Bottom plate for a wall-type control box, 20 a year. It closes the box below and carries the conduit through which all leads enter.

The box's body is a folded sheet with a back and two sides. Inside it is 397.6 mm wide, and its back corners have an inside radius of 1.2 mm. From the inner face of the back to the front edge of the sides is 194.8 mm. A door seal runs along that front edge, so the plate must end flush with it.

The conduit's gland has an M40 thread and a lock nut 46 mm across. Seen from the front, its centre is 120 mm to the right of the middle and 118.8 mm forward of the back's inner face.

The box's earth lead ends on an M6 weld stud of plain steel, which stands on the plate's upper face, 30 mm to the right of the middle and 163.8 mm forward of the back's inner face.

It carries the conduit's weight and an occasional tug. Splashes come from below.

The plate has to close the box and hold one gland and one earth stud, so it stays flat. I cut it by laser from 1.2 mm DC01, which welds to a sheet body and takes powder coat against the splashes. The stud needs no hole. It is welded on before the coating, and its thread and flange are masked, so that the earth lead's terminal sits on bare metal.

It fills the opening, 397.6 x 194.8 mm. The two back corners are rounded by 1.2 mm to sit in the body's bends, and the front corners stay square so that the door seal has an unbroken edge to bear on.

The gland's hole is 40.5 mm, half a millimetre over the thread. It lies about 79 mm from the right side, which leaves room to turn the 46 mm lock nut with a spanner. Welded along three edges, the thin plate is stiff enough for a tug on the conduit, so I add no fold or backing plate.

The model, in CadQuery:

```python
"""Box floor. x = 0 is the middle of the box, y = 0 the outer face of its back, 1.2 behind the inner face; the front lies toward -y and z points up."""

import cadquery as cq

PANEL_T = 1.2
GLAND_HOLE = 40.5
BOX_W = 400
BOX_D = 220
BOX_DOOR_D = 22
BOX_BODY_D = BOX_D - BOX_DOOR_D - 2
BOX_GLAND_AT = (120, -120)


def make_box_top():
    w = BOX_W / 2 - PANEL_T
    return (
        cq.Workplane("XY", origin=(0, -BOX_BODY_D, 0))
        .box(2 * w, BOX_BODY_D - PANEL_T, PANEL_T, centered=(True, False, False))
        .edges("|Z and >Y")
        .fillet(PANEL_T)
    )


result = make_box_top().cut(
    cq.Workplane("XY").moveTo(*BOX_GLAND_AT).circle(GLAND_HOLE / 2).extrude(PANEL_T)
)
```
